A control cabinet has a screwed-on front and a sloping desk, both sealed with foam to IP54. Design the rim that they seal against; it is welded into an open shell, 734 mm wide and 170 mm deep.

Datum: middle of the edge where front and desk planes meet. The shell's bottom is 564.5 mm below. The desk rises 22 degrees to the rear for 182 mm.

The front panel is 686 mm wide and spans 25.5 to 537.5 mm below the edge. Its M6 screws are 332 mm either side, 126.5 and 442.5 mm down. It weighs 70 N with its door.

Up the desk, M4 screws lie at 11 and 171 mm, 180 and 355 mm either side, and one at 171 mm in the middle. Four 36 mm regulators sit at 30 mm, at -285, -196, -107 and -18 mm across. Gauges and buttons hang through between 80 and 160 mm, and a selector at 51 to 81 mm across, 41 to 77 mm up.

Damp; 25 a year.

A seam along the edge between front and desk would be a place to leak. I therefore make both sealing faces from one sheet, 1.5 mm DC01, with a single 68 degree fold. It is laser-cut, welded to the shell and powder coated.

The front opening is 670 x 488 mm. The panel laps it by 8 mm at the sides and 12 mm above and below, for the foam. A lobe at each M6 screw widens the land, with an 8.7 mm hole for a clinch nut.

The deck keeps as much metal as the devices allow. One long window takes gauges and buttons, and a small one joins it for the selector. Each regulator has its own 38 mm hole, 1 mm clear all round. Eight 5.4 mm holes take M4 clinch nuts. The ninth screw, at -180 mm across and 11 mm up, gets an M4 hexagon weld nut in a 6.1 mm hole. Its centre lies 5.8 mm from the edge of a regulator's hole, and a clinch nut needs 6.9 mm, or the edge bulges and the nut holds badly. The weld nut, 9 mm across flats, reaches only 5.2 mm at its corners. It is tacked under the deck, on the sides away from the regulator, before the rim is coated. Its thread is plugged against the powder, and greased afterwards against the damp.

Both kinds of nut give thin sheet a full thread, and the screws go in from outside.

The part in CadQuery (millimetres):

```python
"""Cabinet frame. The front rim, folded over as the deck under the desk.

The origin lies 198 below the shell's bottom; y is up, and z points to the operator.
The brief's datum, the middle of the edge, is at (0, 762.5, 1.5)."""

import math
import cadquery as cq

THIN = 1.5
CAB_W = 734
CAB_Z0 = 198
CAB_EDGE = 762.5
CAB_SLOPE = 22
FRONT_W = 686
FRONT_Z0 = 225
FRONT_Z1 = 737
FRONT_SCREWS = [(x, z) for x in (-332, 332) for z in (320, 636)]
DESK_L = 182
DIAL_X = (-285, -196, -107, -18)
KNOB_ROW = 30
DESK_SCREWS = [(x, y) for x in (-355, -180, 180, 355) for y in (11, 171)] + [(0, 171)]
WELD_NUT_AT, WELD_NUT_HOLE = (-180, 11), 6.1  # too near a regulator's hole for a clinch nut; the hole takes the weld nut's spigot


def rounded(width, height, r):
    return cq.Sketch().rect(width, height).vertices().fillet(r)


t = THIN
sin, cos = math.sin(math.radians(CAB_SLOPE)), math.cos(math.radians(CAB_SLOPE))
inner_edge = CAB_EDGE - t * math.tan(math.radians(45 - CAB_SLOPE / 2))
desk_end = (CAB_EDGE + DESK_L * sin, t - DESK_L * cos)

# The folded sheet; the inside radius of the bend is one thickness
frame = (
    cq.Workplane("YZ")
    .polyline([
        (CAB_Z0, 0),
        (inner_edge, 0),
        (desk_end[0] - t * cos, desk_end[1] - t * sin),
        desk_end,
        (CAB_EDGE, t),
        (CAB_Z0, t),
    ])
    .close()
    .extrude(CAB_W / 2, both=True)
    .edges(cq.selectors.NearestToPointSelector((0, inner_edge, 0)))
    .fillet(t)
    .edges(cq.selectors.NearestToPointSelector((0, CAB_EDGE, t)))
    .fillet(2 * t)
)

# The opening behind the front panel, with a lobe round each screw
frame = (
    frame.copyWorkplane(cq.Workplane("XY"))
    .pushPoints([(0, (FRONT_Z0 + FRONT_Z1) / 2)])
    .placeSketch(rounded(FRONT_W - 16, FRONT_Z1 - FRONT_Z0 - 24, 6))
    .cutBlind(t)
    .pushPoints(FRONT_SCREWS)
    .placeSketch(rounded(22, 24, 5))
    .extrude(t)
    .pushPoints(FRONT_SCREWS)
    .circle(8.7 / 2)
    .cutBlind(t)
)

# The openings and holes in the deck under the desk
desk = cq.Plane(origin=(0, CAB_EDGE, t), xDir=(1, 0, 0), normal=(0, cos, sin))
frame = (
    frame.copyWorkplane(cq.Workplane(desk))
    .pushPoints([(0, 117)])
    .placeSketch(rounded(CAB_W - 50, 90, 6))
    .cutBlind(-t)
    .pushPoints([(70, 58)])
    .placeSketch(rounded(60, 44, 6))
    .cutBlind(-t)
    .pushPoints([(dx, KNOB_ROW) for dx in DIAL_X])
    .circle(19)
    .cutBlind(-t)
    .pushPoints([p for p in DESK_SCREWS if p != WELD_NUT_AT])
    .circle(2.7)
    .cutBlind(-t)
    .pushPoints([WELD_NUT_AT])
    .circle(WELD_NUT_HOLE / 2)
    .cutBlind(-t)
)

result = frame
```
